A serving robot's lidar looks out through a 28 mm high slot, and this part holds it at the right height above the frame. The lidar weighs 190 g and has a 60 × 60 mm base with four M3 threads on a 40 × 40 mm square, 7 mm deep. Its base must sit 27 mm above the frame's flat top, level within 1° so that the beam stays in the slot.

With the lidar's axis as datum, the frame offers two M4 threads 44 mm to the left and right and 14 mm to the rear. The place is dry and indoors, with braking at 1.5 m/s² and the jolts of door sills. 3,000 a year.

The load is about 2 N, so height and level matter more than strength. A bridge of 1.5 mm DC01 sheet, laser cut and bent four times, does this without a press tool, and zinc plating is enough indoors.

The top is 65 mm wide over its legs and 54 mm deep, so all four M3 holes lie on flat metal. The legs bring its upper face to 27 mm. If one leg comes out 0.5 mm longer than the other, the tilt over 65 mm is 0.44°, inside the limit.

The feet turn outward to 51 mm from the axis, where a driver reaches the M4 screws beside the lidar from above. The lidar's own screws enter from below, so it goes onto the bracket first and both are fitted as one.

The model, in CadQuery:

```python
"""Lidar bracket."""

import cadquery as cq

CLEAR = {3: 3.4, 4: 4.5, 5: 5.5, 6: 6.6}
CHASSIS_Z = 104
LIDAR_AT = (0, -198, 131)
LIDAR_HOLES = 40
LIDAR_FOOT_X = 44
SENSOR_T = 1.5
SIDES = (-1, 1)


def bend_radius(t):
    return 1.5 * t if t > 4 else t


LIDAR_FEET = [(s * LIDAR_FOOT_X, LIDAR_AT[1] + 14) for s in SIDES]
LIDAR_RISE = LIDAR_AT[2] - CHASSIS_Z - SENSOR_T

leg_x = 31
end_x = LIDAR_FOOT_X + 7
top = LIDAR_RISE + SENSOR_T
inner = bend_radius(SENSOR_T)
outer = inner + SENSOR_T

half = (
    cq.Workplane("XZ")
    .moveTo(0, LIDAR_RISE)
    .lineTo(leg_x - inner, LIDAR_RISE)
    .tangentArcPoint((leg_x, LIDAR_RISE - inner), relative=False)
    .lineTo(leg_x, outer)
    .tangentArcPoint((leg_x + outer, 0), relative=False)
    .lineTo(end_x, 0)
    .lineTo(end_x, SENSOR_T)
    .lineTo(leg_x + outer, SENSOR_T)
    .tangentArcPoint((leg_x + SENSOR_T, outer), relative=False)
    .lineTo(leg_x + SENSOR_T, top - outer)
    .tangentArcPoint((leg_x + SENSOR_T - outer, top), relative=False)
    .lineTo(0, top)
    .close()
    .extrude(27, both=True)
)

bracket = (
    half.mirror("YZ", union=True)
    .faces(">Z")
    .workplane(origin=(0, 0, 0))
    .rarray(LIDAR_HOLES, LIDAR_HOLES, 2, 2)
    .hole(CLEAR[3])
    .pushPoints([(x, y - LIDAR_AT[1]) for x, y in LIDAR_FEET])
    .hole(CLEAR[4])
)

result = bracket
```
